Casing of a robot joint. Main axis z runs toward the cap and crosses the side port's axis x at zero; angles are from x.
- Gear Ø142, z −63.5 to −33.5, held by twelve M5 x 40 on Ø132.
- Lip seal Ø144 x 4, inner face at z −69.
- Output link ends at z −77.5; its slide ring rubs on the casing's mouth at z −77.
- Stator Ø100, z −25.5 to 14.5; windings 7 mm longer each way, leads out at 180°.
- Bearing Ø58 x 7 from z 18.5, fixed endways.
- Brake pin's cup Ø9 x 10 under z 27.5, radius 57, at 120°; its Ø6.2 tail reaches z 7.5.
- Six M3 posts on radius 62, from 30°; 4 mm dowels there at 60 and 300°; all near z 27.
- Port: takes a Ø139 spigot, 12 deep, with sixteen radial M4; ends at x 98.5. The spigot's 3 mm key pin stands 4.5 mm from that end, on the output side; two rings on Ø147 cover the screws.
- Cap rim: plane tilted 17°, z 54 on the axis, highest over the port.
- Torque 330 Nm, 866 Nm in a collision.
- 10,000 a year.

Ten thousand a year of a shape with this many seats calls for die casting, in A380. Three cores form the inside: one draws toward the output, one toward the cap, one out of the port. Their walls have 1.2° of draft, and the seats carry 0.4 mm for machining.

The barrel is 151 mm across, which leaves 4.5 mm round the gear. Inside, a 4 mm web backs the gear, and a sleeve at least 3 mm thick holds the stator. Post, dowel and pin bosses grow from that sleeve.

The gear's screws reach 10 mm into the casting, twice their diameter. In a collision each takes 866 / 0.066 / 12 = 1.1 kN sideways, mostly by friction under the clamped gear.

The bearing sits between a cast lip and a groove for a retaining ring, so it is fixed both ways. A 10 mm blend joins port and barrel. The port's sleeve and its countersinks are machined too.

CAD program (FreeCAD, mm):

```python
"""Large housing."""

import math
import FreeCAD as App
import Part
from FreeCAD import Vector

UPPER_PLANE = 176
LEAD_IN = 0.5
SEAT_GRIP = 0.02
PITCH = {2: 0.4, 3: 0.5, 4: 0.7, 5: 0.8, 6: 1.0, 8: 1.25, 12: 1.75}
CLEARANCE = {2: 2.5, 3: 3.4, 4: 4.5, 5: 5.5, 6: 6.6, 8: 8.5, 12: 12.5}
SUNK_HEAD = {3: (6.72, 2), 4: (8.96, 2.5)}  # ISO 10642: head, key
DRILL_POINT = 140
DRAFT, STOCK, CAST_RADIUS = 1.2, 0.4, 0.8  # of the die castings

# A screwed connection: a sleeve over a spigot, radial countersunk screws, and two rings over their heads.
seam_outer, seam_spigot = 149, 139
seam_stop = 143.5  # the shoulder that the sleeve stops on
seam_length, seam_screw, seam_count = 12, 4, 16
seam_seat = seam_outer - 2
seam_head = seam_seat / 2 - 0.3

SEAM_GAP = 0.5
KEY_PIN = 3
KEY_AT = 4.5
KEY_NOTCH = 3.2
RIM_SLANT, RIM_ABOVE_PORT = 17, 1.5
WALL, WEB, SLEEVE_WALL, RIB, PIN_RIB, POST_SEAT = 3, 4, 3, 7, 13, 8
ROTARY_RING = 4
BEARING_WIDTH = 7
RETAINER_GROOVE = (0.6, 0.9)
RETAINER_LAND = 1.2
GEAR_SCREWS = 12
BRAKE_AT = 120  # degrees from the side port
BUFFER = 9
BUFFER_DEPTH = 10
PIN_WELL = 6.8
WELL_DEPTH = 36
WELL_FLOOR = 7
CARRIER_PIN = (4, 28)
CARRIER_PIN_DEPTH = 7.5
POST_THREAD = 3
STUD = 6
LEAD_NOTCH = 11

# Z runs from the output to the cap, X to the side port; the origin is where their axes cross.
radius = 75.5
mouth = 77
port = UPPER_PLANE - 77 - SEAM_GAP
top = 95
blend = 10
cap_screws = 6
skirt = 7.5  # the housing's mouth over the output flange
gear = 142
gear_circle = 132
gear_width = 30
screw = 5
gear_screw = 40
stator = 100  # frameless motor
stack = 40
winding = 7
bearing = 58
post = 62  # radius of the standoffs and cap screws
pin = 57  # radius of the brake pin
dowels_at = (60, 300)
leads_at = 180

rim = radius + RIM_ABOVE_PORT - radius * math.tan(math.radians(RIM_SLANT))
seal_bore = seam_stop + 0.5
seal_floor = -mouth + skirt + 0.5
posts = tuple(360 * (k + 0.5) / cap_screws for k in range(cap_screws))
gear_face = -mouth + skirt + screw + 1
shoulder = gear_face + gear_width
thread = gear_screw - gear_width + 2 * PITCH[screw]
boss_top = shoulder + thread + screw + 2
stack_start = shoulder + 1 + winding
stack_end = stack_start + stack
bulkhead = stack_end + max(winding + 2, 8)
deck = bulkhead + WEB
rear_bearing = deck - 2 - BEARING_WIDTH
bearing_boss = rear_bearing - RETAINER_GROOVE[1] - RETAINER_LAND
buffer = deck - BUFFER_DEPTH
well = max(deck - WELL_DEPTH, shoulder + WELL_FLOOR)
post_seat = deck - STOCK

X, Y, Z = Vector(1, 0, 0), Vector(0, 1, 0), Vector(0, 0, 1)
port_plane = App.Placement(Vector(port, 0, 0), App.Rotation(Y, 90)).toMatrix()


def polar(radius, degrees, z=0.0):
    return Vector(radius * math.cos(math.radians(degrees)), radius * math.sin(math.radians(degrees)), z)


def spaced(count, start=0.0):
    return [start + 360 * k / count for k in range(count)]


def turn(shape, degrees):
    return shape.rotated(Vector(), Z, degrees)


def broken(points):
    """A closed profile with its corners cut: a third number is a chamfer, or if negative a radius. Gives (point, middle of the arc that ends here)."""
    out = []
    for before, here, after in zip(points[-1:] + points[:-1], points, points[1:] + points[:1]):
        p, size = Vector(here[0], 0, here[1]), here[2] if len(here) > 2 else 0
        if not size:
            out.append((p, None))
            continue
        back = (Vector(before[0], 0, before[1]) - p).normalize()
        on = (Vector(after[0], 0, after[1]) - p).normalize()
        half = back.getAngle(on) / 2
        reach = size if size > 0 else -size / math.tan(half)
        middle = None if size > 0 else p + (back + on).normalize() * (-size * (1 / math.sin(half) - 1))
        out += [(p + back * reach, None), (p + on * reach, middle)]
    return out


def turned(points):
    """The solid that a profile of (r, z) makes round the Z axis."""
    corners = broken(list(points))
    edges = []
    for (a, _), (b, middle) in zip(corners[-1:] + corners[:-1], corners):
        edges.append((Part.LineSegment(a, b) if middle is None else Part.Arc(a, middle, b)).toShape())
    return Part.Face(Part.Wire(edges)).revolve(Vector(), Z, 360)


def cylinder(d, z0, z1):
    return Part.makeCylinder(d / 2, z1 - z0, Vector(0, 0, z0))


def above(z, slant):
    """All that lies above a plane through the Z axis, tilted about Y."""
    box = Part.makeBox(400, 400, 200, Vector(-200, -200, 0))
    return box.transformed(App.Placement(Vector(0, 0, z), App.Rotation(Y, slant)).toMatrix())


def sharp_edges(solid):
    """The edges that stand out on a core, and so would be notches in the piece that it forms."""
    normals = {}
    for face in solid.Faces:
        for edge in face.Edges:
            middle = edge.valueAt(edge.getParameterByLength(edge.Length / 2))
            u, v = face.Surface.parameter(middle)
            normals.setdefault(edge.hashCode(), (edge, middle, []))[2].append(face.normalAt(u, v))
    return [edge for edge, middle, (a, *b) in normals.values()
            if b and math.degrees(a.getAngle(b[0])) > 10
            and not solid.isInside(middle + (a - b[0]).normalize() * 0.1, 1e-6, False)]


def drill_tip(d):
    return d / 2 / math.tan(math.radians(DRILL_POINT / 2))


def blind(d, depth, tapped=True):
    """A tapped or reamed blind hole, from z = 0 downward, with the drilled hole that runs on under it."""
    core, deep = (d - PITCH[d], depth + 3 * PITCH[d]) if tapped else (d - 0.2, depth + 1)
    return turned([(0, 0), (d / 2, 0), (d / 2, -depth), (core / 2, -depth), (core / 2, -deep), (0, -deep - drill_tip(core))])


def sleeve_cuts():
    """The countersunk holes of a sleeve, and its notch for the key pin."""
    # The connection's frame lies on the sleeve's end, Z pointing out of it, X to the key pin.
    head, hole = SUNK_HEAD[seam_screw][0] / 2, CLEARANCE[seam_screw] / 2
    end = seam_spigot / 2 - seam_head - 1
    sunk = turned([(0, 0.6), (head + 0.6, 0.6), (hole, hole - head), (hole, end), (0, end)])
    cuts = []
    for a in spaced(seam_count, 180 / seam_count):
        place = App.Placement(polar(seam_head, a, -seam_length / 2), App.Rotation(Z, a) * App.Rotation(Y, 90))
        cuts.append(sunk.transformed(place.toMatrix()))
    cuts.append(Part.makeBox(8, KEY_NOTCH, 8, Vector(seam_spigot / 2 - 2, -KEY_NOTCH / 2, -KEY_AT - KEY_PIN / 2 - 0.5)))
    return cuts


def sleeve_turning(past=3):
    """What is cut from a cast sleeve: its end face, the rings' seat and the bore."""
    return turned([(0, past), (seam_outer / 2 + past, past), (seam_outer / 2 + past, -seam_length), (seam_seat / 2, -seam_length), (seam_seat / 2, 0),
                   (seam_spigot / 2, 0, LEAD_IN), (seam_spigot / 2, -seam_length - 1), (0, -seam_length - 1)])


def lean(height):
    return height * math.tan(math.radians(DRAFT))


def housing_skin():
    """Barrel and side port with the blend between them, as cast."""
    barrel = turn(Part.makeCylinder(radius, mouth + top + blend, Vector(0, 0, -mouth - STOCK)), 180)
    disc = Part.Face(Part.Wire(Part.makeCircle(seam_outer / 2, Vector(0, 0, STOCK))))
    side = disc.transformed(port_plane).extrude(Vector(-port - STOCK, 0, 0))
    skin = barrel.fuse(side)
    skin = skin.makeFillet(blend, [e for e in skin.Edges if not isinstance(e.Curve, (Part.Line, Part.Circle))])
    return skin.cut(above(rim, -RIM_SLANT)).removeSplitter()


def rib(inner, outer, width, z0, z1):
    """A radial rib or boss with round ends and draft."""
    crest, foot = width / 2, width / 2 + lean(z1 - z0)
    a, b = inner + crest, outer - crest
    section = Part.makePolygon([Vector(a, -foot, z0), Vector(a, foot, z0), Vector(a, crest, z1), Vector(a, -crest, z1), Vector(a, -foot, z0)])
    middle = Part.Face(section).extrude(Vector(b - a, 0, 0))
    ends = [Part.makeCone(foot, crest, z1 - z0, Vector(x, 0, z0), Z, 180).rotated(Vector(x, 0, 0), Z, angle)
            for x, angle in ((a, 90), (b, -90))]
    return middle.multiFuse(ends).removeSplitter()


def gear_core():
    """The cast room for gear, motor and rear bearing; it draws toward the output."""
    gear_r, stator_r, seat, lip = gear / 2 - STOCK, stator / 2 - STOCK, bearing / 2 - STOCK, bearing / 2 - 1.75
    start, boss, floor = -mouth - STOCK, bearing_boss - STOCK, rear_bearing + BEARING_WIDTH - STOCK
    core = turned([(0, start), (seal_bore / 2 - STOCK, start), (seal_bore / 2 - STOCK - lean(skirt), seal_floor - 1, -CAST_RADIUS), (gear_r, seal_floor),
                   (gear_r - lean(gear_width), shoulder - STOCK, -0.8), (stator_r, shoulder - STOCK), (stator_r - lean(stack), stack_end - STOCK),
                   (stator / 2 - 1.6, stack_end - STOCK), (stator / 2 - 2, bulkhead, -0.8), (bearing / 2 + WALL + 0.3, bulkhead, -0.8), (bearing / 2 + WALL, boss),
                   (seat, boss), (seat - 0.3, floor), (lip, floor), (lip - 0.1, deck), (0, deck)])
    core = turn(core, leads_at)
    # a flute cores the rest of the brake pin's boss from below
    roof = well - WALL
    core = core.fuse(turn(rib(stator_r - RIB, pin + 2, RIB, shoulder - 1, roof), BRAKE_AT)).removeSplitter()
    return core.makeFillet(CAST_RADIUS, [e for e in core.Edges if abs(e.CenterOfMass.z - roof) < 0.01
                                         and math.hypot(e.CenterOfMass.x, e.CenterOfMass.y) > stator_r + 1])


def cap_bore(z):
    return radius - WALL - lean(radius + RIM_ABOVE_PORT - z)


def cap_room():
    """All that lies inside the barrel's wall, from the web behind the gear up past the rim."""
    web = shoulder + WEB
    return turned([(0, web), (cap_bore(web), web, -1), (cap_bore(top), top), (0, top)])


def pin_well():
    """The stepped core in the brake pin's boss."""
    step, pocket = buffer + STOCK, BUFFER / 2 - STOCK
    return turned([(0, well), (PIN_WELL / 2 - lean(step - well), well, -CAST_RADIUS), (PIN_WELL / 2, step),
                   (pocket - lean(BUFFER_DEPTH), step + 0.5, -CAST_RADIUS), (pocket, deck + 1), (0, deck + 1)])


def lead_notch():
    """The way out for the motor's leads, with round inner corners; it widens toward the cap."""
    z0, z1, corner = stack_end + 0.5, deck + 1.5, 1.5
    spread = (z1 - z0) * math.tan(math.radians(2))
    half_length, half_width = SLEEVE_WALL + 4.5 / 2, LEAD_NOTCH / 2
    inner, outer = stator / 2 - half_length, stator / 2 + half_length
    x, y = inner + corner, half_width - corner
    section = Part.makePolygon([Vector(x, -half_width, z0), Vector(x, half_width, z0), Vector(x, half_width + spread, z1),
                                Vector(x, -half_width - spread, z1), Vector(x, -half_width, z0)])
    body = Part.Face(section).extrude(Vector(outer - x, 0, 0))
    section = Part.makePolygon([Vector(x, -y, z0), Vector(inner, -y, z0), Vector(inner - spread, -y, z1), Vector(x, -y, z1), Vector(x, -y, z0)])
    pieces = [Part.Face(section).extrude(Vector(0, 2 * y, 0))]
    for side, angle in ((y, 90), (-y, 180)):
        cone = Part.makeCone(corner, corner + spread, z1 - z0, Vector(x, side, z0), Z, 90)
        pieces.append(cone.rotated(Vector(x, side, 0), Z, angle))
    return turn(body.multiFuse(pieces).removeSplitter(), leads_at)


def cap_core():
    """The cast room round the stator's sleeve and behind the bulkhead; it draws toward the cap."""
    sleeve, web, boss = stator / 2 + SLEEVE_WALL, shoulder + WEB, 1.5 * screw + 2
    inner = gear_circle / 2 - boss / 2
    islands = [turn(turned([(0, web - 1), (sleeve + lean(deck - web), web - 1), (sleeve, deck, -1.5), (0, deck)]), posts[0])]
    for angles, centre, width in ((posts + dowels_at, post, RIB), ([BRAKE_AT], pin, PIN_RIB)):
        for a in angles:  # a boss on the sleeve
            islands.append(turn(rib(sleeve - width, centre + width / 2, width, web - 1, deck), a))
    for a in spaced(GEAR_SCREWS):
        islands.append(turn(rib(inner if a != BRAKE_AT else sleeve - boss, radius + boss, boss, web - 1, boss_top), a))
    core = cap_room().cut(islands).removeSplitter()
    core = core.fuse(lead_notch()).removeSplitter().Solids[0]
    core = core.makeFillet(CAST_RADIUS, [e for e in sharp_edges(core) if e.CenterOfMass.z < top - 1])
    return core.fuse(pin_well().translated(polar(pin, BRAKE_AT)))


def port_core():
    """The cast room in the side port, which opens into the room round the stator."""
    bore = seam_spigot / 2 - STOCK
    # round the gear the barrel's wall runs on through the port
    barrel = turn(cylinder(2 * (radius - 1.5), -top - mouth, 0), 180)
    barrel = barrel.cut(above(boss_top + 1 + lean(radius), DRAFT))
    core = Part.makeCone(bore - lean(port), bore, port, Vector(0, 0, STOCK - port)).transformed(port_plane)
    return core.cut(cap_room()).cut(barrel)


def housing_bores():
    """The turned line of the seal's bore, the gear's, the stator's and the rear bearing's seats, from the mouth inward."""
    return [(seal_bore, -mouth, seal_floor), (gear, seal_floor, shoulder), (stator, shoulder, stack_end),
            (bearing - SEAT_GRIP, bearing_boss, rear_bearing + BEARING_WIDTH)]


def make_housing():
    housing = housing_skin()
    for core in (gear_core(), cap_core(), port_core()):
        housing = housing.cut(core)

    housing = housing.cut(cylinder(2 * radius + 2, -mouth - 2, -mouth))
    housing = housing.cut(cylinder(bearing + 2 * WALL + 1.5, bearing_boss - 2, bearing_boss))
    for d, z0, z1 in housing_bores():
        housing = housing.cut(turned([(0, z0), (d / 2 + LEAD_IN, z0), (d / 2, z0 + LEAD_IN), (d / 2, z1), (0, z1)]))
    depth, width = RETAINER_GROOVE
    housing = housing.cut(cylinder(bearing + 2 * depth, rear_bearing - width, rear_bearing))

    hole = blind(screw, thread).rotated(Vector(), X, 180)
    housing = housing.cut([hole.translated(polar(gear_circle / 2, a, shoulder)) for a in spaced(GEAR_SCREWS)])
    seat = cylinder(POST_SEAT, 0, 2 * STOCK).translated(Vector(post, 0, post_seat))
    housing = housing.cut([turn(seat, a) for a in posts])
    hole = blind(POST_THREAD, STUD + 1)
    housing = housing.cut([hole.translated(polar(post, a, post_seat)) for a in posts])
    hole = blind(CARRIER_PIN[0], CARRIER_PIN_DEPTH, False)
    housing = housing.cut([hole.translated(polar(post, a, deck)) for a in dowels_at])
    housing = housing.cut(cylinder(BUFFER, buffer, deck).translated(polar(pin, BRAKE_AT)))

    housing = housing.cut(sleeve_turning().transformed(port_plane))
    return housing.cut([cut.transformed(port_plane) for cut in sleeve_cuts()])


result = make_housing()
Part.show(result)
```
